- Two of these stack in the rear of a robot's round base. Each carries one electronics case and anchors the cables beside it.
- Datum: the shelf's middle, with y towards the rear.
- Four M4 hexagonal spacers, 8 mm across flats, support it at x = ±37.5, y = ±58 mm.
- The case measures 120 x 96 mm and weighs up to 0.85 kg. Its four ears have 4.5 mm holes at x = ±50, y = ±55 mm and are screwed from above.
- Cable bundles run along y at x = ±82 and ±106, near y = -54 mm. A tug may reach 50 N.
- Room: the battery begins at y = -70. A 16 mm post stands at x = 39, y = 76. The base's round wall has a radius of 245 mm about y = -150.
- 3,000 a year; dry.

A flat plate is enough, so there is no bend at all: 2 mm galvanised sheet, laser-cut, drilled and tumbled. The zinc is already on, and the inside of the base is dry.

It measures 236 x 132 mm. The width brings the outer cable bundles onto the plate. The depth leaves 4 mm to the battery and 2 mm to the post. Square rear corners would reach 246 mm from the base's centre and touch the wall, so they are cut off by 35 mm.

The spacers get 4.5 mm holes. The case's screws need threads, and 2 mm of sheet holds too few turns, so those four holes take self-clinching M4 nuts.

Pairs of slots at the four cable places leave a bridge for a tie. A 50 N tug at x = 106 bends the overhang by 50 x 68.5 = 3.4 N m. It pulls 12 mm from the front edge, so only the front half of the depth is counted: less one spacer's hole, 61.5 x 2² / 6 = 41 mm³, which makes 84 MPa. Even soft galvanised sheet yields only from about 140 MPa, so the shelf holds.

CAD program (build123d, mm):

```python
"""Shelf."""

import math
from build123d import *

Y = Vector(0, 1, 0)
Z = Vector(0, 0, 1)
SIDES = (1, -1)  # the robot's left, then its right


def pair(x, y):
    return [(side * x, y) for side in SIDES]


def four(x, y, about=(0, 0)):
    return [(about[0] + side * x, about[1] + end * y) for side in SIDES for end in (-1, 1)]


CLEAR = {3: 3.4, 4: 4.5, 5: 5.5, 6: 6.6}  # ISO 273, medium
CLINCH = {3: 4.2, 4: 5.4, 5: 6.4}  # mounting holes of self-clinching nuts
SHELF = (236, 132)
SHELF_HOLES = four(37.5, 58)
UNIT_EARS = four(50, 55)
SHELF_T = 2
SHELF_TIES = pair(106, -54) + pair(82, -54)


def seat(at, way):
    """A place whose z axis points along way."""
    return Plane(Vector(at), z_dir=way).location


def level(spots, z, about=(0, 0)):
    return [(x + about[0], y + about[1], z) for x, y in spots]


def pins(starts, way, d, length, draft=0, mode=Mode.ADD):
    """Round pins from each start along way; with draft they widen as they go."""
    standing = (Align.CENTER, Align.CENTER, Align.MIN)
    with Locations(*(seat(start, way) for start in starts)):
        if draft:
            Cone(d / 2, d / 2 + length * math.tan(math.radians(draft)), length, align=standing, mode=mode)
        else:
            Cylinder(d / 2, length, align=standing, mode=mode)


def bores(starts, way, d, depth, draft=0):
    pins(starts, way, d, depth, draft, Mode.SUBTRACT)


def holes(spots, d, t, z=0):
    bores(level(spots, z), Z, d, t)


def tie_bridges(spots, along, t, z=0):
    """Two slots with a bridge between them, for a cable tie round a bundle that runs along x or y."""
    with BuildSketch(Plane.XY.offset(z)) as slots:
        with Locations(*(Location(spot, 90 * abs(along.Y)) for spot in spots)):
            with GridLocations(0, 9, 1, 2):
                SlotOverall(9, 4)
    extrude(slots.sketch, t, mode=Mode.SUBTRACT)


with BuildPart() as shelf:
    with BuildSketch() as plan:
        Rectangle(*SHELF)
        chamfer(plan.vertices().group_by(Axis.Y)[-1], 35)
        fillet(plan.vertices(), 4)
    extrude(amount=SHELF_T)
    holes(SHELF_HOLES, CLEAR[4], SHELF_T)
    holes(UNIT_EARS, CLINCH[4], SHELF_T)
    tie_bridges(SHELF_TIES, Y, SHELF_T)

result = shelf.part
```
